Design the housing for an upright spindle that turns a candy head at 4,000 rpm. Datum: the top of its 4 mm carrier plate, on the spindle's axis.

- Carrier: 42 mm hole, four M4 screws from below on a 53 mm circle, at 45 degrees.
- Bearings: two 6003 (17 x 35 x 10), with a 34 mm sleeve between their inner rings. The upper one ends level with the housing's top at 58 mm, under a clamped cap.
- Preload: a wave washer, 34.6 x 29 mm and 1.7 mm high as fitted, pushes the lower outer ring up with 60 N.
- A circlip below the lower bearing sweeps 26 mm.
- Coil carrier on top: three M3 screws on a 51 mm circle, from 30 degrees. Its 64 mm skirt reaches down to 56 mm and centres on the housing.

Belt pull is about 40 N, 20 mm below the datum. The surroundings are warm and damp. 300 a year.

What matters most is that both bearings share one axis. So I make the 35 mm bore straight through for both seats, cut in one set-up on the lathe. The part is round, and turning from 6061-T6 bar suits 300 a year; aluminium also spreads the heat from above. Bare 6061 resists the damp.

The stack sets the bore's depth: 10 + 34 + 10 + 1.7 = 55.7 mm. It ends on a shoulder 2.3 mm above the carrier, which supports the washer. Below that a 28 mm hole passes the circlip.

A 41.7 mm spigot, 3 mm long, centres the housing in the carrier. The outside is 63.8 mm, to fit the skirt. This leaves a 14.4 mm wall, room for M4 threads 11 mm deep from below and M3 threads 10 mm deep from above, with at least 6.5 mm between thread and bearing seat.

The belt loads the lower bearing with 40 x 73 / 44 = 66 N, which is little for a 6003.

The part in build123d (millimetres):

```python
"""Spindle housing."""

import math
from build123d import *

UP = (0, 0, 1)
DOWN = (0, 0, -1)
CUT = Mode.SUBTRACT


def ring(circle, count, z=0, start=0):
    """Points spaced evenly on a pitch circle about z."""
    return [Vector(circle / 2, 0, z).rotate(Axis.Z, start + 360 * k / count) for k in range(count)]


def on(point, z=UP, x=None):
    return Location(Plane(origin=point, x_dir=x, z_dir=z))


def stepped(start, *lengths, edge=0.5, bore=False):
    """A turned outline [(diameter, z), ...] from lengths (diameter, end), with its proud corners chamfered."""
    cut, points = (2 * edge if bore else -2 * edge), []
    for k, (d, end) in enumerate(lengths):
        low, high = (not 0 <= n < len(lengths) or (lengths[n][0] - d) / cut > 0.99 for n in (k - 1, k + 1))
        points += [(d + cut, start), (d, start + edge)] if low else [(d, start)]
        points += [(d, end - edge), (d + cut, end)] if high else [(d, end)]
        start = end
    return [p for k, p in enumerate(points) if k == 0 or math.dist(p, points[k - 1]) > 0.02]


G14 = 13.16  # outside diameter of a G1/4 thread; this part has none
PITCH = {3: 0.5, 4: 0.7, 5: 0.8, 6: 1, 8: 1.25, G14: 1.337}
CORE = {3: 2.5, 4: 3.3, 5: 4.2, G14: 11.8}
THREAD = {3: 8, 4: 11, 5: 12}  # depth of blind threads
B6003 = (17, 35, 10, 22.8)
SLEEVE_L, WAVE_H = 34, 1.7
SEAT_H, SEAT_D, SEAT_PILOT, SEAT_SCREWS, FORMER_SCREWS, FORMER_THREAD = 58, 64, 42, ring(53, 4, start=45), ring(51, 3, start=30), 10
SEAT_FLOOR = SEAT_H - 2 * B6003[2] - SLEEVE_L - WAVE_H
SEAT_OUTSIDE = stepped(-3, (SEAT_PILOT - 0.3, 0), (SEAT_D - 0.2, SEAT_H))
SEAT_INSIDE = stepped(-3, (28, SEAT_FLOOR), (B6003[1], SEAT_H), bore=True)


def rounded(corners, plane=Plane.XY):
    """A face through corners (u, v) or (u, v, radius)."""
    with BuildSketch(plane) as outline:
        area = sum(a[0] * b[1] - a[1] * b[0] for a, b in zip(corners, corners[1:] + corners[:1]))
        Polygon(*[c[:2] for c in (corners if area > 0 else corners[::-1])], align=None)
        for u, v, radius in (c for c in corners if len(c) == 3):
            fillet(outline.vertices().sort_by_distance((u, v, 0))[0], radius)
    return outline.sketch


def revolved(outside, inside=()):
    """The solid of revolution between two outlines [(diameter, z), ...] that both run upward."""
    inside = list(inside) or [(0, p[1]) for p in (outside[0], outside[-1]) if p[0]]
    return Solid.revolve(rounded([(d / 2, *rest) for d, *rest in [*outside, *inside[::-1]]], Plane.XZ).face(), 360, Axis.Z)


def turned(outside, inside=(), mode=Mode.ADD):
    add(revolved(outside, inside), mode=mode)


def sunk(outline, points, along):
    tool = revolved(outline)
    add([on(p, along) * tool for p in points], mode=CUT)


def pilot_depth(size, depth):
    return depth + 3 * PITCH[size]


def tapped(size, points, along, depth):
    """Blind threads, drilled three pitches deeper."""
    core, deep = CORE[size], pilot_depth(size, depth)
    sunk([(size, 0), (size, depth), (core, depth), (core, deep), (0, deep + 0.3 * core)], points, along)


def lifted(points, z):
    return [Vector(p) + Vector(0, 0, z) for p in points]


with BuildPart() as seat:
    turned(SEAT_OUTSIDE, SEAT_INSIDE)
    tapped(4, SEAT_SCREWS, UP, THREAD[4])
    tapped(3, lifted(FORMER_SCREWS, SEAT_H), DOWN, FORMER_THREAD)

result = seat.part
```
